This part carries a humidifying air purifier's fan motor, guides air upward and supports the robot's head. Heights are from the deck below. It has four screw points at 139 mm radius (70°, 110°, 250°, 290° from the front) and a 253.2 mm locating ring. The impeller reaches 109 mm radius and 51.8 height. The motor (0.68 kg, 26 mm spigot, four M4 on a 64 mm circle) faces down at 59.4, on a 2 mm rubber pad to be squeezed to 1.6. Two water tanks, inner radius 115.7, sit from 44.8 upward, each from 22.7° to 157.3°; no water may collect behind them. The head screws on at 102.8, at 52 mm radius (30°, 150°, 210°, 330°). Leads pass front and rear in 14 mm grommets at 74.8. Lifting pulls 150 N through the head's screws. With a tank out, the 5.6 mm child probe should stay off the impeller. 30,000 a year.

The tanks decide the outline. Up to 44.8 mm the drum is 130 mm in radius, then it steps in to 115.4 and leaves the tanks 0.3 mm. Any drip lands on the outside. Only in front and behind does the wall stay wide, for the leads, whose ports are open at the top so that leads can be laid in with their plugs on.

I mould it in one piece in PBT-GF30, which is stiff and barely swells in damp air. Nine slanted vanes, 14 mm high, join the motor plate to the wall. They straighten the air and carry the lifting load, about 17 N each. Seven rings between them, 6.5 mm apart from a radius of 67.7 mm outward, leave no gap over 5.3 mm. So with a tank out the 5.6 mm child probe stays off the impeller, 3 mm below the vanes. Four rings 10 mm apart would stop an adult's finger but not the probe: their widest gap would be 9.6 mm at its narrowest, 4 mm too much. Against those four, the air loses about an eighth of its passage.

A 26.3 mm bore centres the motor's spigot, and four collars 1.6 mm high limit the pad's squeeze. Hollow stand-offs reach up to the head, cored so that they don't sink.

The model, in CadQuery:

```python
"""Fan housing. The dark drum. It steps in for the tanks, so that no water stands inside it.

z counts from the ground under the robot; the top of the deck, from which the brief gives heights, is at z = 343.2. The front is -y.
"""

import math
import cadquery as cq

SIDES = 1, -1  # left, right
DECK = 3
DRAFT = 0.6
CORNER, SMALL_CORNER, TIGHT_CORNER = 1.5, 1.2, 1  # inside radii between walls of 3, of 2.5, and where room is short
SMALL, MEDIUM, LARGE = 2.2, 2.9, 3.5  # thread-forming screws
PILOT = {SMALL: 1.75, MEDIUM: 2.3, LARGE: 2.75}
BOSS = {SMALL: 4.8, MEDIUM: 6, LARGE: 7.2}
CLEAR = {SMALL: 2.6, MEDIUM: 3.4, LARGE: 4}
RIB = 1.8
GROMMET = (14, 10, 17)
BAND_Z = 388
FAN_DECK_Z = 340.2
FAN_DECK_TOP = FAN_DECK_Z + DECK
DRUM_R, DRUM_TOP = 130, 430
FOOT_R, FOOT_ANGLES = 139, (70, 110, 250, 290)
POCKET_R, POCKET_TOP, VANE_TOP = 115.4, 435, 412
FUNNEL_HALF = 21.8  # degrees each way of front and rear, where the wall stays wide behind the pillars of the robot's shell
VANES, VANE_RINGS = 9, (67.7, 74.2, 80.7, 87.2, 93.7, 100.2, 106.7)  # no gap passes a child's finger of 5.6
POD_R, POD_Z = 62, 398
POD_SCREW_R, POD_ANGLES = 52, (30, 150, 210, 330)
FAN_SPIGOT = 26
FAN_PCD = 64
PAD_T = 2
PAD_HOLE = 8.4
FAN_HOLE = 4.5
FAN_MOTOR_Z = POD_Z + DECK + 0.8 * PAD_T  # on collars, which limit the pad's squeeze
CABLE_PORT_Z = 418
BOWL_Z = 446


def polar(r, angle):
    return r * math.sin(math.radians(angle)), -r * math.cos(math.radians(angle))


def slope(length, angle=DRAFT):
    return abs(length) * math.tan(math.radians(angle))


def profile(points):
    """A polygon; a third number at a corner rounds it."""
    sketch = cq.Sketch().polygon([p[:2] for p in (*points, points[0])])
    for x, y, radius in (p for p in points if len(p) > 2):
        sketch = sketch.vertices(cq.selectors.NearestToPointSelector((x, y, 0))).fillet(radius).reset()
    return sketch


def turned(points, start=180, end=540):
    """A profile of (radius, z) revolved about z, between two angles round the body."""
    plane = cq.Plane((0, 0, 0), (*polar(1, start), 0), (*polar(1, start - 90), 0))
    return cq.Workplane(plane).placeSketch(profile(points)).revolve(end - start, (0, 0, 0), (0, 1, 0))


def rod(d, low, high):
    return turned([(0, low), (d / 2, low), (d / 2, high), (0, high)])


def peg(d, root, tip, draft=DRAFT):
    """A drafted round post or pocket, d across at its tip."""
    return turned([(0, root), (d / 2 + slope(tip - root, draft), root), (d / 2, tip), (0, tip)])


def bore(d, mouth, floor, lead=0.3, draft=0.0):
    """A hole with a lead-in chamfer, d across at half its depth."""
    way, taper = math.copysign(1, floor - mouth), slope((floor - mouth) / 2, draft)
    return turned([(0, mouth), (d / 2 + taper + lead, mouth), (d / 2 + taper, mouth + way * lead), (d / 2 - taper, floor), (0, floor)])


def rib(start, end, root, tip, thick=RIB):
    """A drafted rib between two points in plan, of the given thickness at its tip."""
    (x0, y0), (x1, y1) = start, end
    plane = cq.Plane(((x0 + x1) / 2, (y0 + y1) / 2, root), (x1 - x0, y1 - y0, 0), (0, 0, 1))
    return cq.Workplane(plane).rect(math.dist(start, end), thick + 2 * slope(tip - root)).extrude(tip - root, taper=DRAFT)


def put(shape, places):
    """Copies of a shape at points or locations."""
    return cq.Workplane("XY").pushPoints(places).eachpoint(lambda place: shape.val().moved(place))


def around(radius, angles, z=0.0):
    """Places round the body; each one's -y points outward."""
    return [cq.Location((*polar(radius, a), z), (0, 0, 1), a) for a in angles]


def heading(edge):
    """The angle round the body at which an edge lies."""
    return math.degrees(math.atan2(edge.Center().x, -edge.Center().y))


FEET = [polar(FOOT_R, a) for a in FOOT_ANGLES]
POD_SCREWS = [polar(POD_SCREW_R, a) for a in POD_ANGLES]
FAN_SCREWS = [polar(FAN_PCD / 2, a) for a in range(45, 360, 90)]
PILLAR_ANGLES = 0, 180

pilot, pillars, pitch = FAN_SPIGOT / 2 + 0.15, around(0, PILLAR_ANGLES), 360 // VANES
pod = [(POD_R - 2.3, POD_Z), (POD_R, POD_Z), (POD_R - 0.2, VANE_TOP), (POD_R - 2.3, VANE_TOP)]
rings = [[(r - 0.9, POD_Z), (r + 0.9, POD_Z), (r + 0.75, VANE_TOP), (r - 0.75, VANE_TOP)] for r in VANE_RINGS]
wall = [(112.5, POD_Z), (115, POD_Z), (115, VANE_TOP), (112.7, VANE_TOP)]

# a vane, with its share of the walls that it joins
vane = rib(polar(POD_R - 1.4, 0), polar(113.8, 18), POD_Z, VANE_TOP, 2.4)
for section in (pod, *rings, wall):
    vane = vane.union(turned(section, -10, pitch - 10))
vane = (
    vane.edges()
    .filter(lambda e: POD_Z + 1 < e.Center().z < VANE_TOP - 1 and -5 < heading(e) < pitch - 15)
    .fillet(TIGHT_CORNER)
)

# the drum, its step, and the walls above the step
housing = turned([
    (DRUM_R, FAN_DECK_TOP), (DRUM_R - 0.45, BAND_Z), (POCKET_R, BAND_Z, CORNER), (POCKET_R - 0.25, VANE_TOP), (112.7, VANE_TOP), (112.5, POD_Z),
    (112.7, BAND_Z - DECK, 2), (126.6, BAND_Z - DECK, 2), (127.1, FAN_DECK_TOP),
])
funnel_wall = turned([
    (126.55, BAND_Z, CORNER), (124, BAND_Z), (124, BAND_Z - 1), (DRUM_R - 1, BAND_Z - 1), (DRUM_R - 0.45, BAND_Z),
    (DRUM_R - 0.9, DRUM_TOP), (126.95, DRUM_TOP),
], -FUNNEL_HALF, FUNNEL_HALF)
pocket_wall = turned([
    (112.7, VANE_TOP), (POCKET_R - 0.25, VANE_TOP), (POCKET_R - 0.5, POCKET_TOP), (112.95, POCKET_TOP),
], FUNNEL_HALF, 180 - FUNNEL_HALF)
housing = housing.union(put(funnel_wall, pillars)).union(put(pocket_wall, pillars))
for a in PILLAR_ANGLES:
    for k in SIDES:
        angle = a + k * FUNNEL_HALF
        housing = housing.union(rib(polar(112.8, angle), polar(DRUM_R - 0.6, angle), BAND_Z - 1, DRUM_TOP))
housing = (
    housing.edges()
    .filter(lambda e: BAND_Z - 0.1 < e.Center().z < VANE_TOP - 1)
    .filter(lambda e: 35 < abs(e.Center().x) < slope(e.Center().y, FUNNEL_HALF - 0.2))
    .fillet(SMALL_CORNER)  # on their other side the tanks lie against these walls
)

# the motor's pod and the vanes that carry it
housing = housing.union(turned([
    (pilot, POD_Z), (POD_R, POD_Z), (POD_R - 0.2, VANE_TOP), (POD_R - 2.4, VANE_TOP), (POD_R - 2.6, POD_Z + DECK, SMALL_CORNER),
    (pilot + 0.5, POD_Z + DECK), (pilot, POD_Z + DECK - 0.5),
]))
housing = housing.union(put(vane, around(0, range(0, 360, pitch))))

# hollow stand-offs, cored from under the floor, each with a screw boss on its shoulder
shoulder = BOWL_Z - 11
housing = (
    housing.union(put(peg(15, POD_Z + 1, shoulder, 0.8), POD_SCREWS))
    .cut(put(peg(15 - 4.8, POD_Z, shoulder - 2.4, 0.8), POD_SCREWS))
    .union(put(peg(BOSS[LARGE], shoulder - 1, BOWL_Z), POD_SCREWS))
    .cut(put(bore(PILOT[LARGE], BOWL_Z, shoulder, draft=0.5), POD_SCREWS))
)

# collars for the motor's screws
housing = (
    housing.union(put(peg(PAD_HOLE - 0.4, POD_Z + 1, FAN_MOTOR_Z), FAN_SCREWS))
    .cut(put(rod(FAN_HOLE, POD_Z, FAN_MOTOR_Z), FAN_SCREWS))
)

# feet
foot = cq.Workplane("XY", origin=(-7, -7, FAN_DECK_TOP)).box(14, 7 + FOOT_R - DRUM_R + 1.5, DECK, centered=False)
housing = (
    housing.union(put(foot, around(FOOT_R, FOOT_ANGLES)))
    .cut(put(rod(CLEAR[MEDIUM], FAN_DECK_TOP, FAN_DECK_TOP + DECK), FEET))
)

# cable ports
drum_port = rod(GROMMET[0], 124, 200).rotate((0, 0, 0), (1, 0, 0), 90).translate((0, 0, CABLE_PORT_Z))
slot = cq.Workplane("YX", origin=(0, 0, DRUM_TOP + 1)).rect(8, 11).extrude(DRUM_TOP + 1 - CABLE_PORT_Z, taper=2)
housing = (
    housing.cut(put(drum_port, pillars))
    .cut(put(slot, around(DRUM_R - 2, PILLAR_ANGLES)))  # the leads are laid in from above, with their plugs on
)

result = housing
```
